- Raises and lowers a roller bridge by hand, and holds it there.
- Datum: the top of a fixed crossbar. Its M16 x 2 nut reaches from there to 36 below, and a 17.5 mm hole goes on down through the crossbar.
- The bridge's flat underside rests on the screw, and travels from 8 to 58 above the datum.
- A hand knob is fitted at the lower end, after the screw is in: bore 12, height 32, with a 4 mm cross hole 26 above its underside. It must stay between 76 and 181 below the datum.
- Load: 75 N from the empty bridge; 1850 N with the heaviest rotor, when a spanner may be used for small corrections.
- It must not creep down. Oiled by hand.
- 80 a year, two a machine.

With a pitch of 2 the thread climbs at only 2.5°, far below its friction angle, so it holds the bridge without a brake.

Under 1850 N it takes about 4 N m to turn. On a 60 mm knob that would be 130 N at the rim, too much for fingers. So the knob sets the empty bridge, and a collar at the top has two flats 19 across for a spanner.

The collar is 22 in diameter and 8 high, which just fills the gap above the crossbar at the lowest position. It narrows to a flat of 10 at its top, so friction under the bridge acts on a small radius.

The screw is turned from C45 and is 184 long, 144 of it thread. The lower end is an 11.96 stub with a 4 mm cross hole, thinner than the thread, so the screw goes in from above and the knob is pinned on afterwards.

The part in build123d (millimetres):

```python
"""Lift screw, upright; z = 0 is the knob's underside, 4 below the screw's lower end.

WINDOW_LOW and BRIDGE_LOW are heights above the bed's ways, where the crossbar's top, the brief's datum, is at 453.
They give the screw with the bridge 53 above that datum; z = 0 then lies 135 below it.
"""

from build123d import *

WINDOW_LOW = 272
BRIDGE_LOW = 506
LIFT_DOWN = 45
LIFT_D = 16
LIFT_COLLAR_D = 22
LIFT_COLLAR_T = 8
LIFT_STUB_D = 12
LIFT_FLATS = 19
KNOB_H = 32
KNOB_PIN_H = 26
KNOBPIN_D = 4
KNOB_LOW = WINDOW_LOW + LIFT_DOWN + 1
SPIGOT_FIT = 0.04
X = Vector(1, 0, 0)
Y = Vector(0, 1, 0)
UP, DOWN = ((Align.CENTER, Align.CENTER, end) for end in (Align.MIN, Align.MAX))
CUT = Mode.SUBTRACT
BOTH = (-1, 1)


def facing(at, way, across=None):
    """The place whose z points along way."""
    way = Vector(way).normalized()
    return Plane(origin=at, x_dir=across if across is not None else (Y if abs(way.X) > 0.5 else X).project_to_plane(Plane((0, 0, 0), z_dir=way)), z_dir=way).location


def pair(pitch, middle=0):
    return (middle - pitch / 2, middle + pitch / 2)


def block(xs, ys, zs, mode=Mode.ADD):
    with Locations(tuple(sum(span) / 2 for span in (xs, ys, zs))):
        Box(*(abs(span[1] - span[0]) for span in (xs, ys, zs)), mode=mode)


def rods(d, starts, way, length, mode=Mode.ADD):
    with Locations(*[facing(at, way) for at in starts]):
        Cylinder(d / 2, length, align=UP, mode=mode)


def drill(d, starts, way, depth):
    rods(d, starts, way, depth, CUT)


def outline(points, plane=Plane.XY):
    """A face through corners; a third number rounds that corner."""
    with BuildSketch(plane) as sketch:
        with BuildLine():
            Polyline(*[p[:2] for p in points], close=True)
        make_face()
        for p in points:
            if len(p) > 2:
                fillet(sketch.vertices().sort_by_distance((*p[:2], 0))[0], p[2])
    return sketch.sketch


def turned(corners, mode=Mode.ADD):
    """A body of revolution about z through corners (diameter, z)."""
    revolve(outline([(d / 2, *rest) for d, *rest in corners], Plane.XZ), Axis.Z, mode=mode)


top, stub = BRIDGE_LOW - KNOB_LOW, LIFT_STUB_D - SPIGOT_FIT
with BuildPart() as screw:
    turned([(0, 4), (stub - 2, 4), (stub, 5), (stub, KNOB_H), (LIFT_D - 2, KNOB_H), (LIFT_D, KNOB_H + 1), (LIFT_D, top - LIFT_COLLAR_T - 4), (13, top - LIFT_COLLAR_T - 4),
            (13, top - LIFT_COLLAR_T), (LIFT_COLLAR_D, top - LIFT_COLLAR_T), (LIFT_COLLAR_D, top - 3), (10, top), (0, top)])
    drill(KNOBPIN_D, [(0, -LIFT_D, KNOB_PIN_H)], Y, 2 * LIFT_D)
    for s in BOTH:  # the knob sets the empty bridge; a spanner on these flats trims it under a heavy rotor
        block(pair(LIFT_COLLAR_D), (s * LIFT_FLATS / 2, s * LIFT_COLLAR_D), (top - LIFT_COLLAR_T, top), CUT)

result = screw.part
```
